Between a thin steel spindle and a plastic propeller we need a piece that turns the one with the other. Take the spindle's top end as z = 0, up positive.

The spindle is 3.1 mm, with an M3 thread above z = -6.5. It is knurled from z = -33 to -27.5 and from -24.5 to -8.9, and left plain between the knurls and from there up to -7.4, where a mould can seal on it. A gear's hub ends at z = -26, and your part stands on it. The aircraft's roof has a 10 mm hole round the spindle between z = -20.9 and -19.5.

The propeller's hub starts at z = -16. Its socket is 6.6 mm round with two flats 5.4 apart, has a 1 mm lead-in at its mouth, narrows upward by 0.6° a side, and closes at z = -7.4 with a 1.4 mm web. A nut pulls that web down. Torque is 0.039 N m, 0.08 when a blade is blocked, at up to 5,000 rpm. Owners change propellers often. 120,000 a year.

A plastic hub that comes off often can't be pressed on a knurl, so the sleeve brings the torque out to a larger, smooth key. I mould it in PA6-GF30, a glass-filled nylon, straight onto the spindle: the plastic fills the knurl, and no press or glue is needed. Polycarbonate (PC) is also tough enough for repeated propeller changes, but not safe round this core. It shrinks by about 0.6% and the steel doesn't give, so some 0.006 x 2,400 = 14 MPa would stay in it for good. That is about all PC bears for years when smooth and dry; here the knurl notches it, the wall over the flats is only 1.0 to 1.1 mm, and the gear's grease is near, so it would be liable to crack. The nylon keeps stress too, about 0.005 x 6,000 = 30 MPa once it has taken up moisture from the air. But in a short pull it bears some 100 MPa, or about half that where the melt closes behind the spindle. Over years it bears less, but the stress fades too as the nylon creeps, and grease doesn't crack it. The model below gives the finished sizes; the cavity is cut larger for this plastic's shrinkage.

The lower part is a round column, 7.8 mm at the foot and 8.0 at its shoulder, which leaves 1 mm all round in the roof's hole. The shoulder is at z = -16.25, 0.25 below the hub, so the hub's web lands on the sleeve's top at -7.4 and the nut clamps it there.

The seat is 6.5 mm round and 5.3 over its flats, with the socket's taper and 0.05 play a side. Between the lead-ins the flats bear over 7.2 mm, so a blocked blade presses on them with about 80 / (0.67 x 1.88² x 7.2) = 5 MPa, low for the nylon. A 0.4 chamfer at the top helps the hub find its way.

CAD program (CadQuery, mm):

```python
"""Shaft sleeve. Moulded in PA6-GF30 round the shaft, whose upper end is the origin.

These are finished sizes; the mould's cavity adds the shrinkage.
"""

import math
import cadquery as cq

WALL = 1.4
DRAFT = 0.6
SHAFT_Z = -22
SHAFT_L = 59
KNURL_D = 3.1
SLEEVE_Z, SLEEVE_D, SEAT_D, SEAT_FLATS = 11, 8, 6.5, 5.3
PROP_Z = 26
HUB_H = 10
SHAFT_TOP, SEAT_Z, SEAT_TOP = SHAFT_Z + SHAFT_L, PROP_Z - HUB_H / 2 - 0.25, PROP_Z + HUB_H / 2 - WALL


def tan(degrees):
    return math.tan(math.radians(degrees))


def pin(d, z0, z1, draft=DRAFT):
    """A round boss or core pin, d across at z0, that widens toward z1."""
    return (
        cq.Workplane("XZ")
        .polyline([(0, z0), (d / 2, z0), (d / 2 + abs(z1 - z0) * tan(draft), z1), (0, z1)])
        .close()
        .revolve(360, (0, 0, 0), (0, 1, 0))
    )


def seat_plan():
    """The propeller's seat. Its two flats key the hub, so the lock nut carries lift but no torque."""
    r, y = SEAT_D / 2, SEAT_FLATS / 2
    x = math.sqrt(r**2 - y**2)
    return (
        cq.Workplane("XY")
        .moveTo(x, -y)
        .threePointArc((r, 0), (x, y))
        .lineTo(-x, y)
        .threePointArc((-r, 0), (-x, -y))
        .close()
    )


foot, shoulder, top = (z - SHAFT_TOP for z in (SLEEVE_Z, SEAT_Z, SEAT_TOP))
seat = (
    seat_plan()
    .extrude(top - shoulder, taper=DRAFT)
    .faces(">Z")
    .edges()
    .chamfer(0.4)
    .translate((0, 0, shoulder))
)
bore = cq.Workplane("XY").circle(KNURL_D / 2).extrude(-SHAFT_L)

result = seat.union(pin(SLEEVE_D - 0.2, foot, shoulder)).cut(bore)
```
